This is the rear member of a combat robot's biting arm, from the pivot to the top of the arch. One a year, welded.

All distances run along the member from the pivot's axis. The pivot hub is a steel ring, 28 mm across and 36 mm long, lying across the member. At 466 mm the next tube, 25 mm square, goes on at 44.8 degrees downward; the two centre lines meet there.

Side plates 25 mm apart take hold from about 175 mm on, and a thin strip is welded underneath from 101 mm. Two small patches stiffen the sides between 36 and 100 mm.

At full bite the pivot presses on the arm with 2.4 kN: 1.7 kN across the member and 1.7 kN along it. Shocks come on top.

I use 25 mm square tube, which fits between the side plates and matches the next tube at the joint. The stretch behind the side plates sets the wall. Where they begin, the bending is 1,700 N x 0.175 m = 298 N m. With a 3 mm wall the section is 1,650 mm³, so bending gives 180 MPa even without the strip's help, and the load along the tube 7 MPa more. S355 yields at 355, which leaves a factor of nearly two for shocks and for the welds.

The rear end is milled to a fishmouth of 28 mm, so that it wraps the hub's front and the weld runs round a close joint. Its lips are cut off square 7 mm ahead of the axis, since beyond that they would thin to a feather edge and burn away.

The front end is sawn at half the turn, 22.4 degrees. The next tube gets the same cut, and the two outlines match all round.

CAD program (CadQuery, mm):

```python
"""Tail tube."""

from math import atan2, degrees, hypot, radians, tan
import cadquery as cq

HUB_D = 28
TAIL_BOX = (25, 3, 3)  # square tube: size, wall, corner radius
SPINE = [(0, 0), (416, 209.5), (577, 157)]
FISHMOUTH_LIP = 7

size, wall, corner = TAIL_BOX
(x0, z0), (x1, z1), (x2, z2) = SPINE
length = round(hypot(x1 - x0, z1 - z0), 2)

# The far end is sawn at half the angle between the tube and the next one
bevel = round(degrees(atan2(z1 - z0, x1 - x0) - atan2(z2 - z1, x2 - x1)) / 2, 2)
slant = size * tan(radians(bevel))

# Side view of the sawn length, from the fishmouth's lip to the bevel
side = (
    cq.Workplane("XZ")
    .polyline([
        (FISHMOUTH_LIP, -size),
        (length - slant, -size),
        (length + slant, size),
        (FISHMOUTH_LIP, size),
    ])
    .close()
    .extrude(size, both=True)
)
hub = cq.Workplane("XZ").circle(HUB_D / 2).extrude(size, both=True)
bore = cq.Workplane("YZ").rect(size - 2 * wall, size - 2 * wall).extrude(length + size)

result = (
    cq.Workplane("YZ")
    .rect(size, size)
    .extrude(length + size)
    .edges("|X")
    .fillet(corner)
    .cut(bore)
    .intersect(side)
    .cut(hub)
)
```
